This part closes the right side wall of a laboratory clean bench on its working side. The wall is a mild steel pan, 80 mm deep. From its lower rear outside corner it measures 920 up, 737 forward at the foot and 624 at the top. Four 1.2 mm flanges surround the open side and leave the corners free; the part finishes flush with their edges.

A window frame, 378 square inside, ends against the part's back, centred 382 forward and 321 up. Its upper rear and lower front corners are bent to a 1.2 mm inside radius; the other two are butted square. A snap-in socket outlet sits 635 forward and 170 up: its body is 45.7 square with sharp corners, and its wings catch 1.2 behind its flange.

The worktop's supports, the ceiling and the air box, all mild steel, end on the part and bring 500 N plus their weight down it. It is wiped with 70% ethanol. We need 600 a year.

The pan already has the flanges that stiffen the wall, so its lid can be a flat blank with no bends. I laser-cut it from 1.2 mm DC01, which welds readily to the pan and to everything that ends on its face. Powder coat follows once the cabinet is welded, and protects the steel where it is wiped.

The outline stays 0.1 mm inside the flanges all round: the sheet drops in, and the gap is narrow enough to weld. Its corners can be sharp, because the flanges leave them free. The 500 N runs down the plane of the sheet, its stiff direction.

The window opening is 378 square with 1.2 mm corner radii, so its edge lines up with the frame behind, but for 0.5 mm of sheet that shows across the frame's two square corners. The outlet's opening is 46 square, 0.15 mm clear of the body on each side, and the sheet's 1.2 mm is the thickness that its wings grip. The opening's corner radii are only 0.2 mm, which the laser can cut: 1 mm radii would foul the body's sharp corners by 0.2 mm, while these clear them by 0.13 mm, which leaves room for the powder coat. Between the two openings 41 mm of sheet remains.

The part in build123d (millimetres):

```python
"""Right lining, drawn where it stands in the cabinet: the wall's lower rear outside corner is at x = 730, y = 0, z = 665. Forward is -y, up is +z."""

from itertools import pairwise
from math import radians, tan
from build123d import *

WIDTH, DEPTH, HEIGHT = 1460, 737, 1585
WALL = 80
INSIDE = WIDTH - 2 * WALL
BASE = 665
SLOPE = 7  # of the front, degrees
T, R = 1.2, 1.2  # sheet and inner bend radius
GAP = 0.1  # at welded edges
WINDOW, WINDOW_Y, WINDOW_Z = 378, -382, 986
SIDES = (1, -1)  # right, left


def front(z):
    return -DEPTH + (z - BASE) * tan(radians(SLOPE))


def on(point, normal, x_dir=None):
    return Plane(point, x_dir=x_dir, z_dir=normal).location


WINDOWS = [on((s * (WIDTH - WALL) / 2, WINDOW_Y, WINDOW_Z), (1, 0, 0), (0, 1, 0)) for s in SIDES]
OUTLET = on((INSIDE / 2, -635, 835), (-1, 0, 0), (0, -1, 0))


def cutout(places, length, width, r=3, depth=4):
    with BuildSketch(*[Plane(p) for p in places]) as shape:
        RectangleRounded(length, width, r)
    extrude(shape.sketch, depth, both=True, mode=Mode.SUBTRACT)


def beside(points, d):
    """The line through the points, moved d to its left."""
    p = [Vector(q) for q in points]
    left = [(b - a).normalized().rotate(Axis.Z, 90) for a, b in pairwise(p)]
    return [q + (u + v) * d / (1 + u.dot(v)) for q, u, v in zip(p, left[:1] + left, left + left[-1:])]


WALL_OUTLINE = [(0, BASE), (0, HEIGHT), (front(HEIGHT), HEIGHT), (-DEPTH, BASE)]


def wall_outline(inset):
    return beside([WALL_OUTLINE[-1], *WALL_OUTLINE, WALL_OUTLINE[0]], inset)[1:-1]


side = 1

with BuildPart() as sheet:
    with BuildSketch(Plane.YZ.offset(side * INSIDE / 2)):
        Polygon(*wall_outline(T + GAP), align=None)
    extrude(amount=side * T)
    cutout(WINDOWS, WINDOW, WINDOW, R, WALL)
    if side > 0:
        cutout([OUTLET], 46, 46, 0.2)  # the outlet's body has sharp corners

result = sheet.part
```
